In a ball screw nut, 6.35 mm balls return over the nut body. This part closes the outer side of their path and holds down the guide that forms the inner side. We need 40,000 a year.

Origin: midway between the guide's legs; u along the leg line, v to its left, z from the screw axis. The screw axis lies 51.7° clockwise from u.
- Body: flat at z = 24, reaching at least 22 mm either way along the screw axis; 10 mm leg holes at u = ±21.52, joined by a 10 mm slot; M3 tapped holes at ±(1.88, -11.75), 4.2 mm deep.
- Guide: 9.8 mm wide, up to the path's centre line, which has 10 mm bends from z = 16.5 to a bridge at z = 26.5; 2.5 mm holes at ±(7.75, 7.75) in ears from z = 24.5 to 26.5.
- An identical return at (18.6, -23.5).
- Everything inside a 67 mm bore around the screw axis, at up to 70 °C in damp air.

The outer half of the path is open towards the body, so a two-plate mould can form it in one pull. Acetal slides well against steel balls and hardly swells in damp air.

The passage is 7 mm wide, 0.65 mm over the ball. Below the flat, the outer halves of the bends reach down to z = 16.5. They are 9.8 mm wide at the top and drafted 0.6°, so they enter the 10 mm holes and locate the cap.

The crown follows a 66 mm cylinder and stays inside the bore. Side wings carry the screws, and their ends stop about 0.2 mm short of the neighbouring return's wings. Hollows under the wings keep the walls near 1.6 mm, but the screws bear on 3.5 mm of solid plastic. An M3 x 6 screw then has 2.5 mm of thread in the body.

Two 2.58 mm pegs press into the guide's 2.5 mm holes, so both pieces can be filled with balls and fitted as one.

The part in CadQuery (millimetres):

```python
"""Return cap. Origin and z are the brief's, but x lies 1.85° anticlockwise from u."""

from math import atan2, degrees, hypot, pi, radians, tan
import cadquery as cq

LEAD = 10
BALL_CIRCLE = 33.75
TURNS = 2.5
LENGTH = 95
FLAT_Z = 24
SEAT_D, SEAT_PLAY, PASSAGE_D, BRIDGE_Z, BEND_R = 10, 0.2, 7, 26.5, 10
KNEE_Z = 9
PEG_U = 8
PEG_V = 7.5
PEG_D = 2.5
PEG_GRIP = 0.08
PEG_CHAMFER = 0.3
LEG_DRAFT, DRAFT = 0.6, 1
CROWN_D, CAP_L, CAP_W, CAP_EDGE_R, SKEW = 66, 42, 44, 1, 53.5
SIDE_V, WING_V, WING_U, WING_R = 6.2, 14.3, 8.8, 2.5
LEDGE_U, LEDGE_V, LEDGE_Z, LEDGE_R = 21.5, 8.7, 28.7, 1.5
SCREW_U, SCREW_V, SCREW_Z, SCREW_HOLE, HEAD_ROOM = 1.5, 11.8, 27.5, 3.4, 6.2
CAP_WALL, HOLLOW_U = 1.6, 15  # hollows under the wings
TRACK_R = BALL_CIRCLE / 2
BEND_Z = BRIDGE_Z - BEND_R
PICKUP_X, SLOPE = TURNS * LEAD / 2, LEAD / (pi * BALL_CIRCLE)
LEG_X = PICKUP_X + KNEE_Z * SLOPE
LEG_U, LEG_D = hypot(LEG_X, TRACK_R), SEAT_D - SEAT_PLAY
BRIDGE = degrees(atan2(TRACK_R, LEG_X)) - SKEW  # degrees from x to the leg line


def turned(body, angle):
    """The body turned about the z axis."""
    return body.rotate((0, 0, 0), (0, 0, 1), angle)


def pair(half):
    """The half and its twin on the other side of the z axis."""
    return half.union(turned(half, 180))


def pipe(d):
    """A round bar along the bridge and its two bends."""
    bend = (
        cq.Workplane("XY", origin=(LEG_U, 0, BEND_Z))
        .circle(d / 2)
        .revolve(90, (-BEND_R, 0, 0), (-BEND_R, -1, 0))
    )
    bar = (
        cq.Workplane("YZ", origin=(0, 0, BRIDGE_Z))
        .cylinder(2 * (LEG_U - BEND_R), d / 2)
        .union(bend)
        .union(bend.mirror("YZ"))
    )
    return turned(bar, BRIDGE)


def arch(width=SEAT_D):
    """What lies inside the return path: guide and cap meet on its surface."""
    inside = cq.Workplane("XY").box(2 * LEG_U, width, 2 * BRIDGE_Z).edges("|Y").fillet(BEND_R)
    return turned(inside, BRIDGE)


def barrel(d):
    """A cylinder about the nut's axis, seen from a cap or guide."""
    return turned(cq.Workplane("YZ").cylinder(LENGTH, d / 2), -SKEW)


def cap_top():
    """The cap above the flat, before it is hollowed. Its crown stays inside the body's diameter."""
    foot = FLAT_Z / 2
    grow = (FLAT_Z - foot) * tan(radians(DRAFT))
    ledge = (
        cq.Workplane("XY", origin=(-LEDGE_U, SIDE_V / 2, FLAT_Z))
        .rect(LEDGE_U, LEDGE_V - SIDE_V / 2, centered=False)
        .extrude(LEDGE_Z - FLAT_Z, taper=DRAFT)
        .faces(">Z")
        .edges()
        .fillet(LEDGE_R)
    )
    wing_outline = (
        cq.Sketch()
        .push([(CAP_L / 2 - WING_U - grow, (WING_V + grow + CAP_EDGE_R) / 2)])
        .rect(CAP_L, WING_V + grow - CAP_EDGE_R)
        .reset()
        .rect(2 * CAP_L, CAP_W + 2 * grow, angle=-SKEW, mode="i")
        .reset()
        .vertices(">Y")
        .fillet(WING_R)
        .reset()
    )
    above_flat = cq.Workplane("XY", origin=(0, 0, FLAT_Z)).box(
        2 * CAP_L, 2 * CAP_L, foot, centered=(True, True, False)
    )
    wing = (
        cq.Workplane("XY", origin=(0, 0, foot))
        .placeSketch(wing_outline)
        .extrude(FLAT_Z, taper=DRAFT)
        .intersect(barrel(CROWN_D))
        .faces(">Z")
        .edges("not <Y")
        .fillet(CAP_EDGE_R)
        .intersect(above_flat)
    )
    outline = (
        cq.Sketch()
        .rect(2 * CAP_L, 2 * SIDE_V)
        .rect(CAP_L, CAP_W, angle=-SKEW, mode="i")
    )
    head_room = (
        cq.Workplane("XY", origin=(-SCREW_U, SCREW_V + HEAD_ROOM / 2, SCREW_Z))
        .slot2D(2 * HEAD_ROOM, HEAD_ROOM, 90)
        .extrude(foot, taper=-DRAFT)
    )
    screw_hole = (
        cq.Workplane("XY", origin=(-SCREW_U, SCREW_V, 0))
        .circle(SCREW_HOLE / 2)
        .extrude(CROWN_D / 2)
    )
    return (
        cq.Workplane("XY", origin=(0, 0, FLAT_Z))
        .placeSketch(outline)
        .extrude(foot, taper=DRAFT)
        .intersect(barrel(CROWN_D))
        .union(pair(wing))
        .union(pair(ledge))
        .cut(pair(head_room))
        .cut(pair(screw_hole))
    )


hollow_outline = (
    cq.Sketch()
    .push([((HOLLOW_U - WING_U + CAP_WALL) / 2, (WING_V - CAP_WALL) / 2)])
    .rect(HOLLOW_U + WING_U - CAP_WALL, WING_V - CAP_WALL)
    .reset()
    .rect(2 * LEG_U, LEG_D, angle=BRIDGE, mode="s")
    .push([(-SCREW_U, SCREW_V)])
    .circle(HEAD_ROOM / 2 + CAP_WALL, mode="s")
    .reset()
    .push([(-SCREW_U - WING_U / 2, SCREW_V)])
    .rect(WING_U, HEAD_ROOM, mode="s")
    .reset()
    .clean()
)
hollows = pair(
    cq.Workplane("XY", origin=(0, 0, FLAT_Z))
    .placeSketch(hollow_outline)
    .extrude(CROWN_D / 2 - FLAT_Z, taper=DRAFT)
    .intersect(barrel(CROWN_D - 2 * CAP_WALL))
)
pegs = pair(
    cq.Workplane("XY", origin=(PEG_U, PEG_V, FLAT_Z + SEAT_PLAY))
    .circle((PEG_D + PEG_GRIP) / 2)
    .extrude(CROWN_D / 2 - FLAT_Z)
    .faces("<Z")
    .edges()
    .chamfer(PEG_CHAMFER)
    .intersect(barrel(CROWN_D - CAP_WALL))
)
legs = turned(  # the outer half of both bends
    cq.Workplane(cq.Plane(origin=(0, 0, FLAT_Z), xDir=(1, 0, 0), normal=(0, 0, -1)))
    .slot2D(2 * LEG_U + LEG_D, LEG_D)
    .extrude(FLAT_Z - BEND_Z, taper=LEG_DRAFT),
    BRIDGE,
)
cap = legs.union(cap_top())
for room in (hollows, arch(), pipe(PASSAGE_D)):
    cap = cap.cut(room)
cap = cap.union(pegs)

result = cap
```
